- Job: keeps a hand-folded drone arm in its bearing and makes it click at both ends of its swing.
- Datum: hinge axis, x along the arm, z = 0 at the bearing's face.
- The bearing has a 9.6 mm bore. Two grooves cross its face through the axis, 1.5 mm wide at the mouth and 0.4 mm deep, with 30° flanks, out to a 6.5 mm radius. With the arm open, one lies at 126° to x. The other is 121.3° or 116.9° away.
- The arm's 9.4 mm journal ends flush with the face. It has a 3 x 6.8 mm keyway, long along y, and pilot holes for 1.4 mm screws at x ±3.1.
- On two of the four arms, five wires, at most 0.8 mm thick, pass through the middle.
- Loads: a 15 N spring pulls the part onto the face. Thrust adds up to 83 N mm, tipping along x.
- It must hold against 12 mN m and yield to a hand.
- 400,000 a year.

One piece has to be bearing, retainer and spring, so I choose acetal, which slides well on ABS and bends repeatedly. At 400,000 a year it is moulded complete.

The disc is 12.6 mm across and overlaps the bore by 1.5 mm all round. Its solid lands lie on the x axis, where thrust tips the joint. The two leaves take up the rest of the rim. Each is an arc 1.75 mm wide and 1.7 mm thick, cut free at one end.

Each leaf has a nub 0.45 mm high and 2 mm wide. The nub is wider than its groove, so it wedges on the flanks and stays lifted by about 0.15 mm, which removes rattle. Its 30° flanks let a leaf that runs tip first climb out of the groove instead of digging in.

Two screws clamp the disc to the journal, and two keys, 2.8 mm wide, back them up against the clicking torque. The centre is thinned to 1.2 mm and has a 3 mm hole for the wires.

CAD program (FreeCAD, mm):

```python
"""Hinge disc. Holds an arm in its bearing. Its rim is two lands that run on the bearing's face, and two curved leaves with the detent nubs.."""

import math
import FreeCAD as App
import Part
from FreeCAD import Vector

PLAY = 0.1  # a side, between the keys and the keyway
SCREW_D = 1.4
KEYWAY = (6.8, 3)  # also the wires' way
DISC_R, DISC_T, DISC_SCREW_R, DISC_HOLE, HUB_HALF = 6.3, 1.2, 3.1, 3, 2.6
LEAF_R = 4.55
LEAF_T = 1.7
SLIT_W = 0.8
SLIT_R = 0.6
NUB_ANGLE, NUB_R, NUB_BASE, NUB_H, NUB_FLANK = 126, (5, 6.1), 2, 0.45, 30  # shallow flanks, so that a leaf which runs tip first climbs out of its groove


def tan(degrees):
    return math.tan(math.radians(degrees))


def along_x(profile, x0, x1):
    """A (y, z) profile extruded along x."""
    points = [Vector(x0, y, z) for y, z in profile]
    return Part.Face(Part.makePolygon(points + points[:1])).extrude(Vector(x1 - x0, 0, 0))


def vee(width, high):
    """The section of a detent's nub or groove."""
    run = abs(high) / tan(NUB_FLANK)
    return [(-width / 2, 0), (width / 2, 0), (width / 2 - run, high), (run - width / 2, high)]


def rounded_rectangle(at, length, width, radius, z):
    """A wire centred on at, with its corners rounded."""
    edges = []
    start = first = None
    for sx, sy, angle in ((1, 1, 0), (-1, 1, 90), (-1, -1, 180), (1, -1, 270)):
        centre = Vector(at[0] + sx * (length / 2 - radius), at[1] + sy * (width / 2 - radius), z)
        a, b, c = [
            centre + Vector(radius * math.cos(math.radians(t)), radius * math.sin(math.radians(t)), 0)
            for t in (angle, angle + 45, angle + 90)
        ]
        if start is None:
            first = a
        else:
            edges.append(Part.LineSegment(start, a).toShape())
        edges.append(Part.Arc(a, b, c).toShape())
        start = c
    edges.append(Part.LineSegment(start, first).toShape())
    return Part.Wire(edges)


def turned(shape, angle):
    return shape.rotated(Vector(0, 0, 0), Vector(0, 0, 1), angle)


nub = along_x(vee(NUB_BASE, -NUB_H), *NUB_R)

# frees one leaf from the hub
corner_y = HUB_HALF + SLIT_R
corner_x = math.sqrt((LEAF_R - SLIT_R) ** 2 - corner_y ** 2)
corner = Vector(corner_x, corner_y, 0)
corner_end = math.atan2(corner_y, corner_x)
corner_mid = (corner_end - math.pi / 2) / 2
slit_top = HUB_HALF + SLIT_W
p1 = Vector(-DISC_R, HUB_HALF, 0)
p2 = Vector(corner_x, HUB_HALF, 0)
p3 = Vector(LEAF_R * math.cos(corner_end), LEAF_R * math.sin(corner_end), 0)
p4 = Vector(-math.sqrt(LEAF_R ** 2 - slit_top ** 2), slit_top, 0)
p5 = Vector(-DISC_R, slit_top, 0)
slit = Part.Face(Part.Wire([
    Part.LineSegment(p1, p2).toShape(),
    Part.Arc(p2, corner + Vector(math.cos(corner_mid), math.sin(corner_mid), 0) * SLIT_R, p3).toShape(),
    Part.Arc(p3, Vector(0, LEAF_R, 0), p4).toShape(),
    Part.LineSegment(p4, p5).toShape(),
    Part.LineSegment(p5, p1).toShape(),
])).extrude(Vector(0, 0, LEAF_T))

disc = Part.makeCylinder(DISC_R, LEAF_T)
disc = disc.cut(Part.makeCylinder(LEAF_R, LEAF_T - DISC_T, Vector(0, 0, DISC_T)))
for angle in (0, 180):
    disc = disc.cut(turned(slit, angle))
disc = disc.cut(Part.makeCylinder(DISC_HOLE / 2, LEAF_T))
for x in (-DISC_SCREW_R, DISC_SCREW_R):
    disc = disc.cut(Part.makeCylinder(SCREW_D / 2 + 0.05, LEAF_T, Vector(x, 0, 0)))

# keys
keys = []
key_length = KEYWAY[1] - 2 * PLAY
draft = tan(3)
for side in (-1, 1):
    at = (0, side * (HUB_HALF + DISC_HOLE / 2) / 2)
    root = rounded_rectangle(at, key_length, 1, 0.3, 0)
    tip = rounded_rectangle(at, key_length - 2 * draft, 1 - 2 * draft, 0.3 - draft, -1)
    keys.append(Part.makeLoft([root, tip], True, True))

nubs = [turned(nub, NUB_ANGLE + angle) for angle in (0, 180)]

result = disc.multiFuse(keys + nubs).removeSplitter()
Part.show(result)
```
